The electrical connections on top of a lifting magnet need a housing that keeps out hosed water and stands up to scrap, on a flat steel plate that serves as its floor. With the housing's centre on that floor as datum, it must enclose a terminal board whose corners reach 48 mm out, a 24 mm lead hole at (14, −21) mm and wires that loop up to 73 mm high; a cable outlet of 31.8 mm diameter enters along +x with its axis 36 mm up. A 6 mm lid with a 3 mm rubber gasket closes the top and must come off with hand tools, a guard nearby limits the housing to 145 mm across and lid bolt heads to 100 mm high, and 200 are made a year.

A round housing has one continuous weld to the floor and no corners to leak. I saw it from thick S235 tube, 127 mm outside and 99 mm in bore, which clears the board's corners by more than 1 mm. At 84 mm high it clears the wires and keeps the lid bolts under the limit.

The 14 mm wall is thick enough to take the three M6 lid threads directly, with 4 mm of steel between thread and bore, so no lugs are welded on. The threads are 14 mm deep.

The top is milled 2.3 mm deep to 123 mm diameter, which leaves a 2 mm rim. The lid lands on that rim, so the 3 mm gasket is always squeezed by 23%, however hard the bolts are pulled. A 32 mm hole through one side takes the outlet for welding.

The part in CadQuery (millimetres):

```python
"""Terminal box."""

import cadquery as cq

BOX_D, BOX_WALL, BOX_H = 127, 14, 84
LID_TURN = 47
LID_BOLTS = 3
SEAT_D = 123
SEAT_DEPTH = 2.3
BOLT_CIRCLE, BOX_BORE = BOX_D - BOX_WALL, BOX_D - 2 * BOX_WALL
M6 = 6
M6_CORE = 5
TAP_DEPTH = 14
DRILL_DEPTH = 19
OUTLET_HOLE = 32
PAD_T = 25
CLAMP_H = 22
CABLE_H = PAD_T + CLAMP_H / 2

result = (
    cq.Workplane("XY")
    .circle(BOX_D / 2)
    .circle(BOX_BORE / 2)
    .extrude(BOX_H)
    .copyWorkplane(cq.Workplane("XY", origin=(0, 0, BOX_H)))
    .circle(SEAT_D / 2)
    .cutBlind(-SEAT_DEPTH)
    .copyWorkplane(cq.Workplane("XY", origin=(0, 0, BOX_H - SEAT_DEPTH)))
    .polarArray(BOLT_CIRCLE / 2, LID_TURN, 360, LID_BOLTS)
    .cboreHole(M6_CORE, M6, TAP_DEPTH, DRILL_DEPTH)
    .copyWorkplane(cq.Workplane("YZ", origin=(BOX_D / 2, 0, CABLE_H)))
    .circle(OUTLET_HOLE / 2)
    .cutBlind(-BOX_D / 2)
)
```
